The controller of our indexing table has to know when the table is locked. Two inductive sensors watch the free end of the cam shaft, and each needs its own target there.

The shaft end is 15 mm across and turns at 45 rpm, either way. From the table's axis it runs from 127.5 to 180 mm, and a fixed bearing cap ends at 128 mm. The sensors point at the shaft at 137.5 and 166 mm. Their faces are 12 mm across, stand 25 mm from the shaft's axis and detect steel up to 2 mm away.

A sensor conducts only when it sees no metal, and that may happen only within the 60° of each turn in which the table is locked. The fitter sets each target to its own angle and may have to correct it later. No outside load acts on it. Expect dust and oil splashes. Two per unit makes 800 a year.

The sensor must see steel all round except while the table is locked, so the target is a steel disc with one notch. At 48 mm across, its rim passes 1 mm from the sensor, half the sensing range.

The notch is 20 mm wide, wider than the 12 mm sensor face. It opens about 48° of the rim, which leaves more than 5° of the locked 60° on either side. Its floor is 5 mm below the rim, so the sensor looks across 6 mm, three times its range.

One M6 set screw holds the disc at any angle, which is enough where no outside load acts. The 11 mm width leaves 2.5 mm beside the thread. From rim to bore the thread is 16.5 mm long, so a 16 mm screw fills it and ends just under the rim, and the sensor sees no second gap.

Free-cutting steel suits a small part that is turned, parted off, notched and cross-tapped. Zinc plating protects it outside the sealed housing.

CAD program (build123d, mm):

```python
"""Switching cam. Its notch passes the sensor during the dwell."""

from math import cos, hypot, radians, sin
from build123d import *

SWITCH_D = 15
DISC_D, DISC_W, NOTCH_W, NOTCH_FLOOR, NOTCH_CORNER, SET_SCREW_AT = 48, 11, 20, 19, 4, -15
TOP = (Align.CENTER, Align.CENTER, Align.MAX)


def circle_of(radius, count, start=0):
    return [(radius * cos(radians(start + 360 * k / count)), radius * sin(radians(start + 360 * k / count))) for k in range(count)]


def chamfered(points):
    """The corners (r, z) of a turned outline; a third number is the chamfer at that corner."""
    out = []
    for before, (r, z, *size), after in zip(points[-1:] + points, points, points[1:] + points[:1]):
        for u, v, *_ in (before, after) if size else ():
            share = size[0] / hypot(u - r, v - z)
            out.append((r + (u - r) * share, z + (v - z) * share))
        out += [] if size else [(r, z)]
    return out


def section(points):
    return Face(Wire.make_polygon([(r, 0, z) for r, z in chamfered(points)]))


def holes(plane, places, d, depth):
    with Locations(plane), Locations(*places):
        Cylinder(d / 2, depth, align=TOP, mode=Mode.SUBTRACT)


DISC_OUTLINE = [(SWITCH_D / 2, 0, 0.5), (DISC_D / 2, 0, 1), (DISC_D / 2, DISC_W, 1), (SWITCH_D / 2, DISC_W, 0.5)]
SET_SCREW = Plane((*circle_of(DISC_D / 2, 1, SET_SCREW_AT)[0], DISC_W / 2), (0, 0, 1), (*circle_of(1, 1, SET_SCREW_AT)[0], 0))

with BuildPart() as disc:
    revolve(section(DISC_OUTLINE), Axis.Z)
    with BuildSketch(), Locations((0, -NOTCH_FLOOR)):
        RectangleRounded(NOTCH_W, NOTCH_W, NOTCH_CORNER, align=(Align.CENTER, Align.MAX))
    extrude(amount=DISC_W, mode=Mode.SUBTRACT)
    holes(SET_SCREW, [(0, 0)], 6, DISC_D / 2)

result = disc.part
```
